- Holds a plastic lead screw nut and passes its thrust to a treadmill's lift frame.
- Datum: nut centre, z along the screw, x along the pivots, mm.
- Lift frame: two opposed 10 mm pivots on x at z 0. Each takes 2.2 kN along z in either direction, 3.5 kN at stall.
- Plastic insert: 30.8 across, 51 long. It must not turn under 11.5 N m; it has holes that the pivots enter, and conical seats 11.5 across on x, at z ±19.5.
- A steel ring at each end of the insert: 32.9 across, 4 thick, outer corner rounded to 3.45. The rings must stay captive.
- Screw through the middle: 19 across.
- Room: 40 across, 70 long.
- Indoor air and dust; 50,000 a year.

A length of S355 tube, 36 mm across with a 2.5 mm wall, already has nearly the whole form. It is cut off, bored at the ends, drilled and zinc plated.

The wall is set by the pivots. At stall each bears 3,500 N on 10 x 2.5 mm, which is 140 MPa. The holes are 10.2 mm for an easy fit.

Each end is bored out to a lip 1.5 mm thick, which leaves a step for the ring. With insert and rings in place, the lips are curled in to a 5 mm outside radius. The thinner wall bends more easily, and at stall it sees 7,000 N / 163 mm² = 43 MPa in tension. Whether the curl stays closed under that load must be tested. The finished sleeve is 62 mm long.

Two dimples 1.5 mm deep are pressed into the seats at z -19.5. With the pivots, they key the insert against turning.

The model, in CadQuery:

```python
"""Nut sleeve."""

import cadquery as cq

SLEEVE_D, SLEEVE_WALL, SLEEVE_LENGTH, CURL_R = 36, 2.5, 62, 5
SLEEVE_LIP = 1.5                        # each end is bored to this wall, and curled over a steel ring that sits on the step
PIVOT_D = 10.2                          # for two opposed 10 mm pivots of the lift frame
DIMPLE_Z, DIMPLE_R, DIMPLE_DEPTH = -19.5, 10, 1.5
RING_THICK = 4
INSERT_LENGTH = SLEEVE_LENGTH - 2 * (SLEEVE_LIP + RING_THICK)

# x along the global y keeps the seams of round faces clear of the dimples and pivots
UPRIGHT = cq.Plane(origin=(0, 0, 0), xDir=(0, 1, 0), normal=(0, 0, 1))


def dimples(radius):
    """Balls about the centres of the dimples' punches."""
    reach = SLEEVE_D / 2 + DIMPLE_R - DIMPLE_DEPTH
    return (
        cq.Workplane(UPRIGHT)
        .pushPoints([(0, side * reach, DIMPLE_Z) for side in (1, -1)])
        .sphere(radius)
    )


def make_nut_sleeve():
    r = SLEEVE_D / 2
    end_bore = (
        cq.Workplane(UPRIGHT)
        .workplane(offset=INSERT_LENGTH / 2)
        .circle(r - SLEEVE_LIP)
        .extrude(RING_THICK)
        .faces(">Z")
        .edges()
        .fillet(CURL_R - SLEEVE_LIP)
    )
    room = (
        cq.Workplane(UPRIGHT)
        .circle(r - SLEEVE_WALL)
        .extrude(INSERT_LENGTH / 2, both=True)
        .cut(dimples(DIMPLE_R + SLEEVE_WALL))
        .union(end_bore)
        .union(end_bore.mirror("XY"))
    )
    mouth = cq.Workplane(UPRIGHT).circle(r - CURL_R + 0.1).extrude(SLEEVE_LENGTH / 2, both=True)
    pivots = cq.Workplane("YZ").circle(PIVOT_D / 2).extrude(SLEEVE_D / 2, both=True)
    return (
        cq.Workplane(UPRIGHT)
        .circle(r)
        .extrude(SLEEVE_LENGTH / 2, both=True)
        .edges("%CIRCLE")
        .fillet(CURL_R)
        .cut(room)
        .cut(mouth)
        .cut(dimples(DIMPLE_R))
        .cut(pivots)
    )


result = make_nut_sleeve()
```
